- Takes one motor phase from a plug down to a circuit board: 2.8 A continuous, 10.8 A for short peaks.
- Measure heights from the underside of the plastic socket that holds it, and depths from the centre line of its upper end.
- Socket: 4 thick, with a slot 1.22 x 0.58, the long side in the depth direction.
- Plug: accepts a tab 1.2 x 0.6 standing 4.5 above the socket, and drags on it when pulled off.
- Board: upright, near face 1.96 behind the centre line, 1.2 thick, with a 1.4 mm solder hole 4.44 below the underside.
- Pressed in from below, later surrounded by resin.
- 50,000 a year.

The tab points up and the solder tail points backward, but both lie in one plane. So the whole contact can be a flat L, stamped from 0.6 mm brass with no bend to spring back and miss the hole. Tin plating serves both the plug and the solder.

Its root is 1.3 wide and bites into the 1.22 slot. Just below, a shoulder 2.4 wide stops under the socket. It sets the height during pressing and takes the drag when the plug is pulled.

The tail is 1.0 x 0.6, or 1.17 across its corners, so it drops into the 1.4 hole and leaves room for solder. It stands 0.6 past the board. This is the smallest full section, 0.6 mm², and carries 4.7 A/mm² at the continuous current. Both ends are narrowed to find their way in.

CAD program (FreeCAD, mm):

```python
"""Phase pin V.

Y points up and Z backward. The socket's underside is at Y = 30, and the centre line of the pin's upper end at Z = 66.6.
"""

import math
import FreeCAD as App
import Part
from FreeCAD import Vector

SIDE = 60
STACK = 45
STACK_AT = 18.5
STACK_MID = STACK_AT + STACK / 2
BOBBIN_L = STACK + 9
WIRE = 0.56
LINK_BOARD_AT = STACK_MID + BOBBIN_L / 2 + WIRE
LINK_BOARD_T = 1.2
POWER_AT = (62.5, -7)
SOCKET_T = 4
PHASE_AT = 66.6
PHASE_PITCH = 4.2
PHASE_R = 26.5
PHASE_H = 4.5
CONTACT_T = 0.6
PHASE_W = 1.2
PHASE_ROOT = 1.3
PHASE_SHOULDER = 2.4
PHASE_TAIL = 1
PHASE_PINS = [(x := POWER_AT[1] + k * PHASE_PITCH, math.sqrt(PHASE_R**2 - x**2)) for k in (-1, 0, 1)]
PHASE_END = LINK_BOARD_AT + LINK_BOARD_T + 0.6


def phase_outline(foot):
    """A phase contact in the flat, as (y, z): blade, press root, a shoulder that stops under the socket, leg and solder tail."""
    under, over, t = SIDE / 2, SIDE / 2 + SOCKET_T, PHASE_TAIL / 2
    half = [(over + PHASE_H, PHASE_W / 4), (over + PHASE_H - 0.6, PHASE_W / 2), (over, PHASE_W / 2), (over - 0.5, PHASE_ROOT / 2), (under, PHASE_ROOT / 2),
            (under, PHASE_SHOULDER / 2), (under - 1, PHASE_SHOULDER / 2), (under - 1.6, PHASE_W / 2)]
    tail = [(foot - t, PHASE_AT - PHASE_W / 2), (foot - t, PHASE_END - 0.4), (foot - t / 2, PHASE_END), (foot + t / 2, PHASE_END), (foot + t, PHASE_END - 0.4), (foot + t, PHASE_AT + PHASE_W / 2)]
    return [*[(y, PHASE_AT - w) for y, w in half], *tail, *[(y, PHASE_AT + w) for y, w in half[::-1]]]


foot = PHASE_PINS[1][1]

points = [Vector(-CONTACT_T / 2, y, z) for y, z in phase_outline(foot)]
pin = Part.Face(Part.makePolygon(points + points[:1])).extrude(Vector(CONTACT_T, 0, 0))

result = pin
Part.show(result)
```
